Design the top cover of a small quadcopter; 200,000 a year. Millimetres: floor z = 0, nose toward -y, x = 0 in the middle.

- The frame's rim rises from z = 21.7 at the nose's corners to 26.4 at y = -35, 28.2 at y = -17 and 29.9 at the tail (y = 37). Across the nose, within x = ±14.6, a panel of the frame stands up to z = 24.5. The body is 40.8 wide, 34 at the tail. Between the arms (y within ±16) the frame's walls stand at x = ±16.7.
- 1.7 x 5 screws come from below at (±16, -29.5) and (±13.1, 32.3). Their cups end at z = 26, with round seats on top, 0.6 deep and 3.8 across at their floor (z = 25.4), and the heads seated at 24.2.
- Deck ribs at y = ±10.5 have their tops at z = 25.8. The circuit board that lies on them reaches x = ±13.5.
- A trim strip, 10 wide and 1 thick, lies flush from y = -24 to 29, with 1.6 pegs at y = -17 and 2. A button mechanism 6 wide needs an opening from y = 8.5 to 26.5.
- A finger reaches the battery latch behind y = 29, on the centreline.
- Propellers sweep above z = 40.

A hand may press with 30 N at y = -8.

The visible skin must carry a hand without resting on the electronics. I mould it in ABS with 1.2 mm walls and let the parting line follow the rim.

Four posts, about 2 x 1 mm at their feet, stand on the deck ribs just outside the board. With the hand at y = -8, the front pair takes at most 26.4 N, so each post sees up to 13.2 N / 2.07 mm² = 6.4 MPa. The rim itself stays 0.1 mm above the frame. Beside the frame's waist walls the gap is 0.24 mm at z = 32, because the drafts close it by 0.14 mm down to the front corners (z = 28.1). That leaves 0.1 mm there; a gap of 0.16 mm at z = 32 would leave 0.02 mm, and the mouldings would touch.

Four bosses meet the screw cups. Their 1.35 mm pilots take the last 3.8 mm of each screw, point included. The front two lie under the bevelled shoulder and are 4.5 mm deep: that leaves 1.2 mm of skin over their ends, and still 0.7 mm beyond the screw's point. The crown alone would allow 5.3 mm, but that would leave only 0.6 mm of the shoulder and might show outside.

The strip's recess is 1 mm deep with 0.1 mm of gap at the sides and front, over a 1.1 mm floor. The floor has two peg holes and a 7 x 18.7 mm opening for the button. The sides are cut back round the frame's waist walls, and the tail has a notch that widens rearward for the finger.

CAD program (CadQuery, mm):

```python
"""Canopy."""

import math
import cadquery as cq

WALL = 1.2
THIN_WALL = 1.1
FRAME_WALL = 1.35
DRAFT = 1.0
RIB_DRAFT = 0.7
SEAM_GAP = 0.1
ROTOR_X = 49.5
ROTOR_Y = 47
PLATE_ANGLE = 43
PLATE_Z = 12
PLATE_OUT = 5.75
PLATE_LEAN = 12.3
PLAN = [(0, -42.1), (16.2, -42.1), (20.4, -38.4), (20.4, 6), (17, 37), (0, 37)]
NOSE_BOW = 1.7
SEAM_Z = 21.7
FRAME_Z = 10.3
CROWN_Z = 36
WAIST_X, WAIST_Z, WAIST_GAP = 18.1, 32, 0.24  # the drafts close the gap to 0.1 at the front corners
RIM = [(-37.7, SEAM_Z), (-37.6, 23.8), (-36.9, 25.4), (-35, 26.4), (-17, 28.2), (18, 29.3), (38, 29.9)]
CREASE_X, CROWN = 16, 0.35
TOP = [(-42.2, 18), (-42.15, 22), (-42, 25), (-40.6, 28.5), (-37.2, 30.9), (-30, 32.1), (-19, 33), (0, 34.1), (12, 34.65), (21, 34.9), (28, 34.3), (34, 32.5), (41, 29.2)]
SHOULDER_TOP = [(-42.35, 18), (-42.3, 22), (-42.15, 25), (-40.7, 28.6), (-37.3, 31), (-30, 32.2), (-19, 33.1), (0, 33.8), (12, 33.9), (21, 33.7), (28, 33.2), (34, 32.5), (42, 31.4)]
SHOULDER_SIDE = [(-38.45, 18), (-38.4, 22), (-38.3, 24.2), (-37.4, 26.1), (-35.2, 27.1), (-29.4, 27.75), (-19, 28.6), (0, 29), (12, 28.7), (21, 28.1), (28, 27.5), (34, 26.9), (42, 26)]
PANEL_HALF, PANEL_TOP, PANEL_ROUND = 14.6, 24.5, 2.4
NOTCH = [(0, 29), (5.2, 29), (9.6, 38), (0, 38)]  # half of the finger notch in the tail
STRIP_W, STRIP_NOSE_Y, STRIP_THICK = 10, -24, 1
STRIP_PEG_Y, STRIP_PEG_D = (-17, 2), 1.6
BUTTON_Y = 11.6
BUTTON_R = 3
BUTTON_SLOT = 0.5
SPRING_END_Y = 26.4
BELLY_Z = 5.5
DECK_Z = 21.65
DECK_TOP = DECK_Z + FRAME_WALL
PILOT_D = 1.35
BOSS_D = 3.6
CANOPY_SCREWS, CUP_TOP = [(16, -29.5), (13.1, 32.3)], 25.4
FRONT_PILOT = 4.5  # deep; leaves a full wall of the bevelled shoulder over it
CANOPY_POST_X = (13.9, 16.1)  # four posts stand on the deck's middle ribs, beside the board
DECK_RIB_Y = (-10.5, 10.5)
BOARD_Z = 25.8


def slope(degrees):
    return math.tan(math.radians(degrees))


def both_sides(places):
    return [(side * x, *rest) for x, *rest in places for side in (1, -1)]


def shifted(half, inward):
    """Half an outline with each edge moved inward by its own distance."""
    lines = []
    for a, b, distance in zip(half, half[1:], inward):
        length = math.dist(a, b)
        nx, ny = (a[1] - b[1]) / length, (b[0] - a[0]) / length
        lines.append((nx, ny, nx * a[0] + ny * a[1] + distance))
    lines = [(1, 0, 0), *lines, (1, 0, 0)]
    return [((c * e - b * f) / (a * e - b * d), (a * f - c * d) / (a * e - b * d)) for (a, b, c), (d, e, f) in zip(lines, lines[1:])]


def whole(half):
    return half[1:-1] + [(-x, y) for x, y in half[-2:0:-1]]


def prism(*levels):
    """A ruled solid through outlines (z, points)."""
    wires = [cq.Wire.makePolygon([cq.Vector(x, y, z) for x, y in points], close=True) for z, points in levels]
    return cq.Workplane(obj=cq.Solid.makeLoft(wires, True))


def block(x, y, z0, z1, draft=RIB_DRAFT):
    """A rectangular rib, post or core of that size at z0, which narrows toward z1."""
    corners = lambda d: [(min(x) + d, min(y) + d), (max(x) - d, min(y) + d), (max(x) - d, max(y) - d), (min(x) + d, max(y) - d)]
    return prism((z0, corners(0)), (z1, corners(abs(z1 - z0) * slope(draft))))


def pin(d, z0, z1, draft=DRAFT):
    """A round boss or core of diameter d at z0, which narrows toward z1."""
    tip = d / 2 - abs(z1 - z0) * slope(draft)
    return turned([(0, z0), (d / 2, z0), (tip, z1), (0, z1)])


def turned(profile):
    return (
        cq.Workplane("XZ")
        .polyline(profile)
        .close()
        .revolve(360, (0, 0), (0, 1))
        .rotate((0, 0, 0), (0, 0, 1), 115)
    )


def about(middle, size):
    return middle - size / 2, middle + size / 2


def side_view(x, points, floor):
    """A smooth top line through points (y, z), closed below. All views share one pace along the line, so that lofts stay fair."""
    pace = [0]
    for a, b in zip(TOP, TOP[1:]):
        pace.append(pace[-1] + math.dist(a, b))
    return (
        cq.Workplane("YZ", origin=(x, 0, 0))
        .spline(points, parameters=pace)
        .lineTo(points[-1][0], floor)
        .lineTo(points[0][0], floor)
        .close()
        .val()
    )


def crown(depth=0.0):
    """All under the canopy's top and nose, or so deep under them."""
    ways = [(cq.Vector(b) - cq.Vector(a)).normalized() for a, b in zip(TOP, TOP[1:])]
    ways = [(a + b).normalized() for a, b in zip(ways[:1] + ways, ways + ways[-1:])]
    points = [(y + depth * way.y, z - depth * way.x) for (y, z), way in zip(TOP, ways)]
    views = []
    for x in (-24, 0, 24):
        rise = 1 - (x / CREASE_X) ** 2
        views.append(side_view(x, [(y - NOSE_BOW * rise, z + CROWN * rise) for y, z in points], FRAME_Z))
    return cq.Workplane(obj=cq.Solid.makeLoft(views))


def shoulders(depth=0.0):
    """All within the canopy's two bevelled shoulders, or so deep within them."""
    views = []
    for x in (-22, -13.5, 13.5, 22):
        t = (abs(x) - CREASE_X) / (PLAN[2][0] - CREASE_X)
        points = [(a[0] + (b[0] - a[0]) * t, a[1] + (b[1] - a[1]) * t) for a, b in zip(SHOULDER_TOP, SHOULDER_SIDE)]
        views.append(side_view(x - math.copysign(depth * math.sqrt(2), x), points, BELLY_Z))
    return cq.Workplane(obj=cq.Solid.makeLoft(views, True))


def under_rim(gap=0.0):
    """The frame's side of the seam with the canopy: the rim and the nose panel."""
    rim = (
        cq.Workplane("YZ")
        .polyline([(-70, 0), (-70, SEAM_Z + gap), *[(y - gap, z + gap) for y, z in RIM], (70, RIM[-1][1] + gap), (70, 0)])
        .close()
        .extrude(60, both=True)
    )
    panel = (
        cq.Workplane("XZ", origin=(0, RIM[0][0] - 1, 0))
        .polyline([*both_sides([(-PANEL_HALF - gap - 0.1, SEAM_Z - 2)]), *both_sides([(PANEL_HALF + gap, PANEL_TOP + gap)])])
        .close()
        .extrude(32)
        .edges("|Y and >Z")
        .fillet(PANEL_ROUND)
    )
    return rim.union(panel)


def plate_face(z):
    return PLATE_OUT - (z - PLATE_Z) * slope(PLATE_LEAN)


def waists():
    """The two hollows between front and rear arm."""
    angle = math.radians(PLATE_ANGLE)
    y_at = lambda x, n: ROTOR_Y - (ROTOR_X - x) * math.tan(angle) - n / math.cos(angle)
    levels = []
    for z in (DECK_TOP, CROWN_Z + 2):
        back = WAIST_GAP - (WAIST_Z - z) * slope(DRAFT)
        x = WAIST_X - FRAME_WALL - back
        n = plate_face(WAIST_Z) - THIN_WALL - back
        levels.append((z, [(x, -y_at(x, n)), (23, -y_at(23, n)), (23, y_at(23, n)), (x, y_at(x, n))]))
    side = prism(*levels)
    return side.union(side.mirror("YZ"))


def tail_notch(z0, z1, wall=0.0):
    grown = lambda z: -wall - (z - RIM[-1][1]) * slope(DRAFT)
    return prism(*[(z, whole(shifted(NOTCH, [grown(z), grown(z), -1]))) for z in (z0, z1)])


def pilot(z, depth):
    """A screw's pilot hole with its lead-in, from z upward."""
    return turned([(0, z), (PILOT_D / 2 + 0.25, z), (PILOT_D / 2, z + 0.35), (PILOT_D / 2 - depth * slope(RIB_DRAFT), z + depth), (0, z + depth)])


def strip_plan(grow=0.0):
    z0 = SEAM_Z + 3
    width = STRIP_W + 2 * grow
    reach = 15 - (STRIP_NOSE_Y + STRIP_W / 2)
    return cq.Workplane("XY", origin=(0, 15, z0)).slot2D(2 * reach + width, width, 90).extrude(CROWN_Z + 2 - z0)


def sunk(depth):
    return crown().translate((0, 0, -depth))


def canopy_room():
    """The hollow under the canopy, with the floor of the strip's recess and the tail's skirt."""
    return (
        crown(WALL)
        .intersect(shoulders(WALL))
        .cut(strip_plan(SEAM_GAP + WALL).cut(sunk(STRIP_THICK + THIN_WALL)))
        .cut(tail_notch(SEAM_Z, CROWN_Z + 2, WALL))
    )


def canopy_sides():
    outline = lambda z: whole(shifted([(0, -50), (PLAN[2][0], -50), *PLAN[3:]], [0] + [(z - SEAM_Z) * slope(DRAFT)] * 3))
    return prism(*[(z, outline(z)) for z in (SEAM_Z - 1, CROWN_Z + 1)])


def button_way():
    """The opening in the floor of the strip's recess, for the button and its arm."""
    r = BUTTON_R + BUTTON_SLOT
    return (
        cq.Workplane("XY", origin=(0, (BUTTON_Y - r + SPRING_END_Y + 0.4) / 2, CUP_TOP))
        .rect(2 * r, SPRING_END_Y + 0.4 - BUTTON_Y + r)
        .extrude(12)
        .edges("|Z")
        .fillet(2)
    )


def crown_height(y, x=0):
    line = cq.Edge.makeLine(cq.Vector(x, y, 0), cq.Vector(x, y, 60))
    return max(vertex.Z for vertex in line.intersect(crown().val()).Vertices())


def make_canopy():
    bosses = cq.Workplane("XY")
    for x, y in both_sides(CANOPY_SCREWS):
        bosses = bosses.union(pin(BOSS_D + 0.3, CROWN_Z, CUP_TOP).translate((x, y, 0)))
    for y in DECK_RIB_Y:
        post = block(CANOPY_POST_X, about(y, WALL), CROWN_Z, BOARD_Z, 0.5)
        bosses = bosses.union(post).union(post.mirror("YZ"))
    bosses = bosses.intersect(crown(WALL / 2)).intersect(shoulders(WALL / 2))

    canopy = (
        crown()
        .intersect(shoulders())
        .intersect(canopy_sides())
        .cut(under_rim(SEAM_GAP))
        .cut(canopy_room())
        .cut(waists())
        .cut(tail_notch(SEAM_Z, CROWN_Z + 2))
        .cut(strip_plan(SEAM_GAP).cut(sunk(STRIP_THICK)))
        .cut(button_way())
    )
    for y in STRIP_PEG_Y:
        canopy = canopy.cut(pin(STRIP_PEG_D + 0.3, CROWN_Z, CUP_TOP, RIB_DRAFT).translate((0, y, 0)))
    canopy = canopy.union(bosses)
    for x, y in both_sides(CANOPY_SCREWS):
        depth = FRONT_PILOT if y < 0 else crown_height(y, x) - WALL - 0.25 - CUP_TOP
        canopy = canopy.cut(pilot(CUP_TOP, depth).translate((x, y, 0)))
    return canopy


result = make_canopy()
```
